- Front half of an upright pressure washer's shell. The machine stands on its lower front edge.
- Datum: x from the centreline, y up from the ground, z forward from the joint with the rear half.
- Rear half: 256 mm wide up to y 200, 220 at y 548, crown at y 558. Its 1.4 mm lip reaches 2.5 mm forward. It carries the floor of both halves, 3 mm thick, whose underside falls from y 26 at the joint to y 23 at z 110. 4.2 mm tapping screws enter 21.5 mm from behind at (±78, 140), (±92, 408), (±58, 488).
- Pump: hold three 18 mm rubber rings, at (±28, 112) from z 48 and at (-47, 341) from z 62.
- Water outlet: 22 mm, at (0, 100); thread from z 113 to 129, for a 31 mm hand-turned nut.
- Main switch: M10 bush at (0, 472), a 38 mm square box behind it, a 45 mm knob in front.
- Trim sheet, 0.6 mm, with 12 mm tabs at (±82, 86) and (±82, 528).
- Suction tube: 10 mm grommet in the crown.
- Outdoors, splashed. 50,000 a year.

The case is a large shell with many seats on one pull, so it is injection moulded in PP with 3 mm walls and 1.5 degrees of draft on its sides.

The front is a shallow curve, from z 120 near the ground to about z 40 at the crown. The screw posts would be long, thick pegs, so they are cored from the front, and the trim sheet hides the holes. The sheet lies in a recess 0.8 mm deep, which leaves 2.2 mm of wall.

The outlet sits in a niche with its floor at z 108, 5 mm behind the start of the thread, so the nut turns clear. The niche is about 78 mm wide there, which leaves some 23 mm for fingers at each side of the nut. It is open at the bottom and leaves a foot on each side.

A raised hood carries the switch on a seat at z 70, and two ribs behind it keep the square box from turning. Hollow posts take the rubber rings. Three shallow grooves lie on each side of the niche.

The model, in FreeCAD:

```python
"""Front case."""

import math
import FreeCAD as App
import Part
from FreeCAD import Vector

SIDES = (-1, 1)
WALL = 3
PILOT = 3.4
CASE_HALF, CASE_WAIST, CASE_SHOULDER, CASE_TOP, CASE_CORNER = 128, 200, (110, 548), 558, 30
CASE_FRONT = 120
CASE_FLOOR = 26
CASE_DRAFT = 1.5
FACE_R, FACE_Y = 1520, 70  # the front is a cylinder that stands out furthest at this height
SKIRT = [(CASE_FRONT + 5, -0.4), (70, 4), (0, CASE_FLOOR)]  # lower edge of the front case, as (z, y)
NICHE_Z, NICHE = 108, [(52, -20), (34, 145)]
GROOVES = [(s * 89, y) for s in SIDES for y in (26, 47, 68)]
KNOB_Y = 472
KNOB_SEAT = 70
KNOB_D = 45
CASE_SCREWS = [(s * x, y) for s in SIDES for x, y in ((78, 140), (92, 408), (58, 488))]
PANEL_SUNK = 0.8
PANEL_LOW = 88
PANEL_HIGH = 526
TAB_X = 82
TAB_W = 12
TAB_OUT = 2
TUBE_GROMMET = (10, 5.8, WALL)
PORT_Z = 100
PUMP_SQUARE = 88
HEAD_MID = 12
MODULE = 1
PINION_TEETH = 17
GEAR_TEETH = 77
MOTOR_X = -MODULE * (PINION_TEETH + GEAR_TEETH) / 2
COVER_TOP = 147.5
SHROUD_PEG = 92
PEG_X = 28
MOUNT_D = 18
MOUNT_FLANGE = 4
BAFFLE_T = 1.5
MOUNTS = [(-PEG_X, HEAD_MID, PUMP_SQUARE / 2), (PEG_X, HEAD_MID, PUMP_SQUARE / 2), (MOTOR_X, COVER_TOP + BAFFLE_T + SHROUD_PEG, 57.85)]  # x, height above the outlet's axis, reach forward


def tan(degrees):
    return math.tan(math.radians(degrees))


def polygon(points):
    return Part.Face(Part.makePolygon([*points, points[0]]))


def ring(*corners):
    """A section of (diameter, z) corners, revolved about z."""
    section = polygon([Vector(d / 2, 0, z) for d, z in corners])
    return section.revolve(Vector(0, 0, 0), Vector(0, 0, 1), 360)


def peg(d, start, end, draft=0.0):
    """A round of diameter d at start that narrows toward end by its draft, or widens if that is negative."""
    height = end - start
    if not draft:
        return Part.makeCylinder(d / 2, height, Vector(0, 0, start))
    return Part.makeCone(d / 2, d / 2 - height * tan(draft), height, Vector(0, 0, start))


def block(width, depth, height, x, y, z):
    """A box about its middle."""
    return Part.makeBox(width, depth, height, Vector(x - width / 2, y - depth / 2, z - height / 2))


def both_sides(half):
    """An outline from its right half."""
    return [*half, *[(-x, y) for x, y in half[::-1]]]


# An outline is a list of arcs (start, middle, end), counterclockwise, with tangent lines between them.


def mirrored(arcs):
    """The left half of an outline from its right half."""
    return [tuple(Vector(-p.x, p.y, 0) for p in arc[::-1]) for arc in arcs[::-1]]


def inset_outline(arcs, inset):
    """An outline with its edge moved inward."""
    moved = []
    for start, middle, end in arcs:
        centre = Part.Circle(start, middle, end).Center
        step = inset if (middle - start).cross(end - middle).z > 0 else -inset
        moved.append(tuple(p + (centre - p).normalize() * step for p in (start, middle, end)))
    return moved


def outline_wire(arcs, z=0.0):
    edges = []
    for arc, after in zip(arcs, arcs[1:] + arcs[:1]):
        edges.append(Part.Arc(*arc).toShape())
        if arc[2].distanceToPoint(after[0]) > 1e-6:
            edges.append(Part.makeLine(arc[2], after[0]))
    wire = Part.Wire(edges)
    wire.translate(Vector(0, 0, z))
    return wire


def corner(before, at, after, radius):
    """The arc that rounds a corner between two straight lines."""
    at = Vector(at[0], at[1], 0)
    a = (Vector(before[0], before[1], 0) - at).normalize()
    b = (Vector(after[0], after[1], 0) - at).normalize()
    half = a.getAngle(b) / 2
    reach = radius / math.tan(half)
    return at + a * reach, at + (a + b).normalize() * (radius / math.sin(half) - radius), at + b * reach


def arc_about(centre, first, last, radius):
    """The arc about a centre from one direction to another."""
    u = Vector(first).normalize()
    v = Vector(last).normalize()
    return centre + u * radius, centre + (u + v).normalize() * radius, centre + v * radius


def rounded(corners, radius, inset=0.0):
    n = len(corners)
    arcs = [corner(corners[i - 1], corners[i], corners[(i + 1) % n], radius) for i in range(n)]
    return inset_outline(arcs, inset)


def slab(outline, start, end, draft=0.0):
    """An outline drawn from start to end with draft."""
    near = outline_wire(outline, start)
    if not draft:
        return Part.Face(near).extrude(Vector(0, 0, end - start))
    far = outline_wire(inset_outline(outline, abs(end - start) * tan(draft)), end)
    return Part.makeLoft([near, far], True, True)


def oblong(width, height, radius, x=0.0, y=0.0):
    return rounded([(x + a * width / 2, y + b * height / 2) for a, b in ((-1, -1), (1, -1), (1, 1), (-1, 1))], radius)


def flank_radius(start, end):
    """The radius of an arc that leaves start straight up and bends inward to end."""
    dx, dy = start[0] - end[0], end[1] - start[1]
    return (dx**2 + dy**2) / (2 * dx)


def flank(start, end):
    """An arc that leaves start straight up and bends inward to end."""
    r = flank_radius(start, end)
    half = math.asin((end[1] - start[1]) / r) / 2
    return start, Vector(start[0] - r * (1 - math.cos(half)), start[1] + r * math.sin(half), 0), end


def case_outline(low, inset):
    x, y = CASE_SHOULDER
    waist = Vector(CASE_HALF, CASE_WAIST, 0)
    side_r = flank_radius(waist, CASE_SHOULDER)
    side = waist - Vector(side_r, 0, 0)
    top_r = (x**2 + (CASE_TOP - y) ** 2) / (2 * (CASE_TOP - y))
    top = Vector(0, CASE_TOP - top_r, 0)

    # the shoulder is rounded where flank and top, both moved in by the radius, meet
    a, b = side_r - CASE_CORNER, top_r - CASE_CORNER
    axis = top - side
    d = axis.Length
    axis.normalize()
    along = (a**2 - b**2 + d**2) / (2 * d)
    centre = side + axis * along + Vector(-axis.y, axis.x, 0) * math.sqrt(a**2 - along**2)
    shoulder = arc_about(centre, centre - side, centre - top, CASE_CORNER)

    right = [
        corner((-CASE_HALF, low), (CASE_HALF, low), (CASE_HALF, CASE_WAIST), CASE_CORNER),
        flank(waist, shoulder[0]),
        shoulder,
    ]
    left = mirrored(right)
    return inset_outline([*right, (shoulder[2], Vector(0, CASE_TOP, 0), left[0][0]), *left], inset)


def face_z(y):
    return CASE_FRONT - FACE_R + math.sqrt(FACE_R**2 - (y - FACE_Y) ** 2)


def behind_face(inset):
    cylinder = Part.makeCylinder(FACE_R - inset, 400)
    # turned so that the seam lies at the back
    cylinder.Placement = App.Placement(
        Vector(-200, FACE_Y, CASE_FRONT - FACE_R), App.Rotation(Vector(0, 1, 0), 90)
    )
    return cylinder


def round_front(shape, radius):
    """Fillet all edges of the foremost face."""
    front = max(shape.Faces, key=lambda face: face.CenterOfMass.z)
    return shape.makeFillet(radius, front.Edges)


def front_body(inset):
    """The front case as a solid, or the room inside it."""
    hood_back = outline_wire(rounded(both_sides([(33, 424), (68, 552)]), 14, inset), 20)
    hood_front = outline_wire(rounded(both_sides([(28, 0), (58, 104)]), 12, inset))
    hood_front.Placement = App.Placement(Vector(0, 436, 80 - inset), App.Rotation(Vector(1, 0, 0), -3.8))
    hood = round_front(Part.makeLoft([hood_back, hood_front], True, True), 6 - inset)

    blank = slab(case_outline(-60, inset), 0, CASE_FRONT + 5, CASE_DRAFT)
    body = round_front(blank.common(behind_face(inset)), 8 - inset)
    body = body.fuse(hood)
    body = body.cut(slab(rounded(both_sides(NICHE), 3, -9 - inset), NICHE_Z + 16 - inset, NICHE_Z - inset, 29))
    groove = slab(oblong(48 + 2 * inset, 11 + 2 * inset, 3 + inset), CASE_FRONT + 1 - inset, CASE_FRONT - 4 - inset, 20)
    for x, y in GROOVES:
        body = body.cut(groove.translated(Vector(x, y, 0)))
    return body.cut(peg(KNOB_D + 2 + 2 * inset, KNOB_SEAT - inset, 90, -8).translated(Vector(0, KNOB_Y, 0)))


def under_skirt():
    corners = [*SKIRT, (-5, CASE_FLOOR), (-5, -100), (SKIRT[0][0], -100)]
    return polygon([Vector(-200, y, z) for z, y in corners]).extrude(Vector(400, 0, 0))


def mount_post(reach):
    """A hollow post that takes a rubber ring of the pump, from its mouth out to the case."""
    mouth, far = reach + MOUNT_FLANGE, CASE_FRONT
    return ring((MOUNT_D, mouth), (MOUNT_D - 1.3, far), (MOUNT_D + 5.5, far), (MOUNT_D + 4, mouth))


def panel_outline(grow=0.0):
    """The front panel as seen from the front, with its notches for niche and hood."""
    waist = Vector(113, CASE_WAIST, 0)
    side_r = flank_radius(waist, (99, PANEL_HIGH))
    side = waist - Vector(side_r, 0, 0)
    y = PANEL_HIGH - 3
    centre = Vector(side.x + math.sqrt((side_r - 3) ** 2 - (y - CASE_WAIST) ** 2), y, 0)
    shoulder = arc_about(centre, centre - side, Vector(0, 1, 0), 3)
    right = [
        corner((-43, 156), (43, 156), (51, PANEL_LOW), 3),
        corner((43, 156), (51, PANEL_LOW), (113, PANEL_LOW), 3),
        corner((51, PANEL_LOW), (113, PANEL_LOW), (113, CASE_WAIST), 3),
        flank(waist, shoulder[0]),
        shoulder,
        corner((99, PANEL_HIGH), (63, PANEL_HIGH), (33, 431), 3),
        corner((63, PANEL_HIGH), (33, 431), (-33, 431), 10),
    ]
    return inset_outline(right + mirrored(right), -grow)


TAB_Y = (PANEL_LOW - TAB_OUT, PANEL_HIGH + TAB_OUT)


def grommet_notch():
    """In the top of the case, for the suction tube."""
    r = TUBE_GROMMET[0] / 2
    y = CASE_TOP + 2
    mouth = polygon([Vector(x, y, r + z) for x, z in both_sides([(r + 0.2, -r), (r - 0.02, 0.4)])])
    return Part.makeCylinder(r, 10, Vector(0, y, r), Vector(0, -1, 0)).fuse(mouth.extrude(Vector(0, -10, 0)))


room = front_body(WALL)
for x, y in CASE_SCREWS:
    room = room.cut(peg(9.5, 0, CASE_FRONT, -0.75).translated(Vector(x, y, 0)))
for x, z, reach in MOUNTS:
    room = room.cut(mount_post(reach).translated(Vector(x, PORT_Z + z, 0)))
for s in SIDES:  # keep the switch box from turning
    room = room.cut(slab(oblong(2.6, 20, 0.8, s * 19.7, KNOB_Y), KNOB_SEAT - 2, KNOB_SEAT - 9, 1))

# the panel lies flush
bed = slab(panel_outline(0.5), 0, CASE_FRONT + 5).cut(behind_face(PANEL_SUNK))

case = front_body(0).cut(room).cut(under_skirt()).cut(bed)
# rebate for the rear case's lip
case = case.cut(slab(case_outline(-60, 1.4), 0, 2.8).cut(slab(case_outline(-60, 2 * WALL), 0, 2.8)))
for x, y in CASE_SCREWS:  # cored from the front, under the panel
    case = case.cut(peg(PILOT + 0.1, 0, 24, 0.5).translated(Vector(x, y, 0)))
    case = case.cut(peg(5.5, 23, CASE_FRONT + 1, -0.75).translated(Vector(x, y, 0)))
for s, y in zip(SIDES, TAB_Y):
    for side in SIDES:
        case = case.cut(block(TAB_W + 0.4, 2.4, 12, side * TAB_X, y - s * 0.8, face_z(y)))
case = case.cut(block(112, 14, 22, 0, 0, NICHE_Z))  # leaves a foot at each side
case = case.cut(peg(26, NICHE_Z - 5, NICHE_Z + 5).translated(Vector(0, PORT_Z, 0)))
case = case.fuse(
    ring((34, NICHE_Z - 1), (42, NICHE_Z - 1), (40, NICHE_Z + 1.5), (36, NICHE_Z + 1.5)).translated(Vector(0, PORT_Z, 0))
)
case = case.cut(peg(10.3, KNOB_SEAT - 5, KNOB_SEAT + 1).translated(Vector(0, KNOB_Y, 0)))
case = case.cut(grommet_notch())

result = case.removeSplitter()
Part.show(result)
```
